This housing joins a gearbox to a drive head and encloses the coupling between them. 200 a year.

Measure from the drive head's rear face, on the shaft axis. The head is 70 wide, with a 40 mm pilot 3 long and M6 threads, 14 deep, at ±28 in both directions. Its shaft reaches 25 out. The gearbox has a round 60 mm flange, a 40 mm pilot 3 long, a 35 mm shaft, and four M5 threads, 9 deep, on a 52 circle, on the vertical and horizontal axes. Its screws can be driven only from the front, through 9.5 passages in the head.

The coupling is 34 across and 55 long and starts at 4. The front hub's clamp screws lie at 8.5 and 20.5, 10.5 to the left, and are turned from above.

Torque is up to 12 N m. Gearbox and motor, about 3 kg, hang on the far face. The two shafts must line up.

Two shafts that must line up call for one bore. A 40 mm hole straight through, cut in one pass, centres both pilots and leaves the coupling 3 all round.

The length follows from the shafts: 25 + 35 = 60, plus 4 between their ends, makes 64. The coupling, from 4 to 59, fits inside.

The body is 70 square to match the head, milled from 6061 bar and hard anodised. Four 6.6 holes run its full length for long M6 screws from the gearbox end, so the housing is fixed before the gearbox arrives. The gearbox's own screws enter from the front through counterbores 27 deep. That leaves 37 under their heads, and an M5 x 45 engages 8 of the 9 mm thread. Between these counterbores and the bore the wall is only 1.25, and 0.75 at the bore's chamfered front edge, the thinnest place in the housing.

Two 8 mm holes in the top let a key reach the front hub's screws.

The part in FreeCAD (millimetres):

```python
"""Coupling housing."""

import math
import FreeCAD as App
import Part
from FreeCAD import Vector

CLEAR = {4: 4.5, 5: 5.5, 6: 6.6}
COUNTERBORE = {4: 8, 5: 9.5, 6: 11}
LEAD = 0.5  # lead-in at each end of the 40 mm bore
REAR = Vector(0, 1, 0)
FRONT = Vector(0, -1, 0)
UP = Vector(0, 0, 1)
SIDES = (-1, 1)
HEAD = 70
HEAD_EDGE = 1.5
CORNER = 28
CORNERS = [(i * CORNER, k * CORNER) for i in SIDES for k in SIDES]
BELL_L, ACCESS_D = 64, 8
BELL_GRIP = 37  # under the heads of the gearbox screws
HUB_SCREW_R = 10.5
HUB_SCREWS = (4.5, 16.5)
HUB_GAP = 4  # from the drive housing's rear face
ACCESS_HOLES = [(-HUB_SCREW_R, HUB_GAP + at, HEAD / 2) for at in HUB_SCREWS]
GEAR_PILOT = 40
GEAR_PCD = 52
GEAR_HOLES = [(GEAR_PCD / 2 * math.cos(k * math.pi / 2), GEAR_PCD / 2 * math.sin(k * math.pi / 2)) for k in range(4)]


def square(size, edge):
    """Corners of a square with chamfered corners."""
    a, b = size / 2, size / 2 - edge
    return [(a, -b), (a, b), (b, a), (-b, a), (-a, b), (-a, -b), (-b, -a), (b, -a)]


def bore(point, normal, diameter, depth):
    return Part.makeCylinder(diameter / 2, depth, Vector(*point), -normal)


points = [Vector(x, 0, z) for x, z in square(HEAD, HEAD_EDGE)]
profile = Part.Face(Part.makePolygon(points + points[:1]))
bell = profile.extrude(Vector(0, BELL_L, 0))

cuts = [bore((0, 0, 0), FRONT, GEAR_PILOT, BELL_L)]
for y, normal in ((0, FRONT), (BELL_L, REAR)):
    cuts.append(Part.makeCone(GEAR_PILOT / 2 + LEAD, GEAR_PILOT / 2, LEAD, Vector(0, y, 0), -normal))
for x, z in CORNERS:
    cuts.append(bore((x, 0, z), FRONT, CLEAR[6], BELL_L))
for x, z in GEAR_HOLES:
    cuts.append(bore((x, 0, z), FRONT, CLEAR[5], BELL_L))
    cuts.append(bore((x, 0, z), FRONT, COUNTERBORE[5], BELL_L - BELL_GRIP))
for point in ACCESS_HOLES:
    cuts.append(bore(point, UP, ACCESS_D, HEAD / 2))

for tool in cuts:
    bell = bell.cut(tool)

result = bell.removeSplitter()
Part.show(result)
```
